- Output shaft of a lathe's feed box; it drives the feed rod. Two gear clusters also run loose on it at other speeds.
- Datum: the box's left outside face, x = 0.
- Bushes of 16 mm bore at x = 4 to 16, 100 to 124 and 269 to 281. The right wall spans 269 to 285.
- Lip seals, 16 x 22 x 3 mm, at x = 1 to 4 and 281.5 to 284.5. They sit in the same 22 mm bores as the bushes, which run on to the outside faces.
- Loose clusters, on 16 mm bushes: x = 16 to 100, and 124 to 168.2. The second must not drift right.
- Driving gear: 16 mm bore, fixed by a 4 mm pin through its hub at x = 202.
- Coupling: 16 mm bore, from x = 310. The coupling's middle is at 335; the feed rod comes in from the other end as far as 336. A 2 mm brass shear pin crosses at x = 322.
- Torque: 11.5 N m, when the shear pin breaks.
- The wall must hold the shaft endwise. Splash oil.
- 300 a year.

Everything on this shaft has the same 16 mm bore, so the shaft is one plain diameter of 15.96 mm, 333.5 mm long. Gears and clusters lie in the box first, and the shaft slides through them from the right. A shoulder would stop that.

C45 is turned, then cross drilled. Torque asks little: at the 4 mm pin hole, the weakest place, 11.5 N m gives about 18 MPa. The pin itself sees 11,500 / 16 / 12.6 = 57 MPa.

Circlips do the work of shoulders. One at 168.4 mm holds the second cluster with 0.2 mm of play. Two more stand at 267.8 and 286.1 mm, one on each side of the right wall, to hold the shaft endwise. The outer one can't do so alone: the wall's bore is 22 mm, and only the ring's lugs, 22.6 mm across, would catch the wall, by 0.3 mm. Pushed left, the shaft would slip in and pinch the second cluster. So a thrust washer AS 1730, 17 x 30 x 1 mm, lies between the wall and the ring, and laps the wall by 4 mm all round. It leaves the shaft 0.1 mm to the left, half of the cluster's play. A plain M16 washer won't do: it can be 0.3 mm thinner than its 3 mm, and the shaft would then pinch the cluster after all.

The shaft starts 0.5 mm inside the left face and ends at 334, 1 mm short of the coupling's middle, so it can't touch the feed rod. The 2 mm hole for the shear pin is at 322.

The model, in CadQuery:

```python
"""Box feed shaft. It lies along z, and the box's left outside face, the brief's x = 0, is at z = 90."""

import cadquery as cq

RUN = 0.04
END_PLAY = 0.2
CIRCLIPS = {16: (15.2, 1, 2.2, 3.7, 1.7), 20: (19, 1.2, 2.6, 4, 2), 72: (69, 2.5, 6.8, 8.2, 3)}  # DIN 471: groove, thickness, width, lug, plier hole
BED_X0 = 90
COUPLING_X = 400
COUPLING_LONG = 50
SHEAR_PINS = (12, 38)
SHEAR_D = 2
HEAD_X0 = BED_X0
HEAD_X1 = 375
BOX_X1 = 359
FEED_B = 10
FEED_SHIFT = 11
RELAY_X = 215.2
OUTPUT_X = 300
WASHER_T = 1  # the thrust washer between the right wall and the outer circlip
MIDDLE_CLIPS = (RELAY_X + 3 * FEED_SHIFT + FEED_B + END_PLAY, BOX_X1 - 1.2, HEAD_X1 + WASHER_T + END_PLAY / 2)  # half the play, so that the shaft can't pinch the second cluster


def circlip_grooves(d, *places):
    groove, thickness = CIRCLIPS[d][:2]
    return (
        cq.Workplane("XY")
        .pushPoints([(0, 0, z - 0.05) for z in places])
        .eachpoint(
            cq.Workplane("XY").circle((d + 1) / 2).circle(groove / 2).extrude(thickness + 0.1).val(),
            combine=False,
        )
    )


start = HEAD_X0 + 0.5
end = COUPLING_X + COUPLING_LONG / 2 - 1

piece = (
    cq.Workplane("XY", origin=(0, 0, start))
    .circle((16 - RUN) / 2)
    .extrude(end - start)
    .faces("<Z or >Z")
    .edges()
    .chamfer(0.5)
)
for groove in circlip_grooves(16, *MIDDLE_CLIPS).vals():
    piece = piece.cut(cq.Workplane(obj=groove))

output_hole = cq.Workplane("YZ", origin=(0, 0, OUTPUT_X - 8)).circle(4 / 2).extrude(9, both=True)
shear_hole = cq.Workplane("XZ", origin=(0, 0, COUPLING_X + SHEAR_PINS[0])).circle(SHEAR_D / 2).extrude(9, both=True)

result = piece.cut(output_hole).cut(shear_hole)
```
